When a conduit shear lifts a plastic strip, 5 mm wide and up to 6 mm thick, out of a pipe, this part turns it up and out of the head. Let x run back from the head's rear face and z up from the motor's axis. The head has a 6 mm slot down its middle, and a window 14 mm wide from x −69 to −48.5, with its floor at z −3 and 2.5 mm corner radii. Its top slopes from (−80, −7.5) to (−30, 31.5). An M4 screw crosses the slot at (−74.5, −13.6) and pulls the two cheeks together. The blade works below z −18 here, and the strip needs at least 12 mm of the window's length. The strip rubs all the time, with grit; 2,000 a year.

One screw alone would let the part swing, so its shape has to hold it. A tongue 5.96 mm thick fills the slot and is what the screw clamps the cheeks on. Above z −3 it widens to 13.8 mm. These wings rest on the window's floor, which stops it from dropping onto the blade, and their front meets the window's front wall when the strip pushes up. Their front corners are chamfered by 2.5 mm because of the window's radii. The flat front then ends 4.4 mm from the slot's middle, and the radii begin at 4.5 mm, so that the front can lie flat on the wall. With chamfers of 1.6 mm, their ends would run 0.03 mm into the radii while the front is still 0.1 mm off the wall, and hold it off.

The rear face climbs steeply from (−69, −17.6) to (−61.5, −3) and then stands upright, so the strip is led up and keeps 13 mm of window. The top follows the head's slope, 0.4 mm under it.

I mill and drill it from C45 steel, which stands the rubbing better than the head's aluminium would, and blacken it.

CAD program (CadQuery, mm):

```python
"""Chip guide. x is the brief's x, y is the brief's z (up), and z runs across the head from the slot's middle."""

import cadquery as cq

CLEAR = {3: 3.4, 4: 4.5, 5: 5.5}
NOSE = (-80, -20)
NOSE_TOP = -7.5
RIDGE_X = -30
HEAD_TOP = 31.5
SLOT = 6
WINDOW, WINDOW_W, WINDOW_FLOOR = (-69, -48.5), 14, -3
NOSE_SCREW = (-74.5, -13.6)
GUIDE_FRONT, GUIDE_REAR, GUIDE_FOOT, GUIDE_SINK, WING_CHAMFER, TONGUE = -79, -61.5, (-69, -17.6), 0.4, 2.5, SLOT - 0.04


def chip_guide_outline():
    def under_slope(x):
        return (x, NOSE_TOP + (x - NOSE[0]) * (HEAD_TOP - NOSE_TOP) / (RIDGE_X - NOSE[0]) - GUIDE_SINK)
    return [(GUIDE_FRONT, GUIDE_FOOT[1]), GUIDE_FOOT, (GUIDE_REAR, WINDOW_FLOOR), under_slope(GUIDE_REAR), under_slope(GUIDE_FRONT)]


WING_FRONT, WING_HALF = WINDOW[0] + 0.1, WINDOW_W / 2 - 0.1

wings = (
    cq.Workplane("XZ", origin=(0, WINDOW_FLOOR, 0))
    .center(WING_FRONT + 10, 0)
    .rect(20, 2 * WING_HALF)
    .extrude(-20)
    .edges("|Y and <X")
    .chamfer(WING_CHAMFER)
)
tongue = cq.Workplane("XY").box(200, 100, TONGUE)
outline = (
    cq.Workplane("XY")
    .polyline(chip_guide_outline())
    .close()
    .extrude(10, both=True)
)
screw_hole = (
    cq.Workplane("XY")
    .moveTo(*NOSE_SCREW)
    .circle(CLEAR[4] / 2)
    .extrude(10, both=True)
)

result = wings.union(tongue).intersect(outline).cut(screw_hole)
```
